The folding leg of a small drone must stay upright on landing, and must stay folded in the case. One spring does both by pressing on a cam of the leg. Lengths count from the leg's pin toward the arm's root.
- Cam: 0.6 mm radius, 5.8 wide. With the leg upright its centre is at 2.4, 1.6 above the pin; it turns with the leg.
- Locating boss: 3.2 mm thick, at 28. Round it is a rim 5.3 across, on which the spring rests.
- A ledge from 12.9 to 14 bears on the spring from above. A straight line under the ledge and over the rim slopes down by 7.6° toward the pin.
- On that line, the upright leg lifts the spring by about 0.6 mm, and the cam's crest by about 2.2.
- Force on the upright leg: 10 N or more.
- Room: 6.2 mm wide, ending 2.7 mm past the pin.

Rim, ledge and cam already bend a straight strip in three places, so the spring can be flat: one blank with a hole, no forming.

It is 301 spring steel, 0.6 mm thick and 5.6 mm wide, with 0.3 mm free on each side. The cam's overhang from the ledge is 10.5 mm. With a little play at the pin, the lift there gives 11 to 12 N.

The crest sets the limit. I estimate 29 N there, on a lever of 12.9 mm: 29 × 12.9 / 0.336 mm³ = 1,110 MPa. Full-hard 301 is sure to yield only above 965 MPa, so this calls for extra-hard strip, with a yield strength of 1,200 MPa or more and the length along the rolling direction, and for a test of its life.

The 3.5 mm hole is loose on the boss, so the root can rock on the rim and the strip bends on both sides of the ledge. The hole lies outside the bent length. The corners are rounded, by 2 mm at the root and 0.5 mm at the tip.

The model, in CadQuery:

```python
"""Leg spring."""

import cadquery as cq

SPRING_T = 0.6
SPRING_W = 5.6
SPRING_L = 30.5
SPRING_HOLE = 3.5


def make_leg_spring():
    half = SPRING_W / 2
    back = -half - 0.4
    # flat as it is blanked; the cam lifts its tip by 0.6
    return (
        cq.Workplane("XY")
        .box(SPRING_L - back, SPRING_W, SPRING_T, centered=(False, True, False))
        .translate((back, 0, 0))
        .edges("|Z and <X")
        .fillet(2)
        .edges("|Z and >X")
        .fillet(0.5)
        .cut(cq.Workplane("XY").circle(SPRING_HOLE / 2).extrude(SPRING_T))
    )


result = make_leg_spring()
```
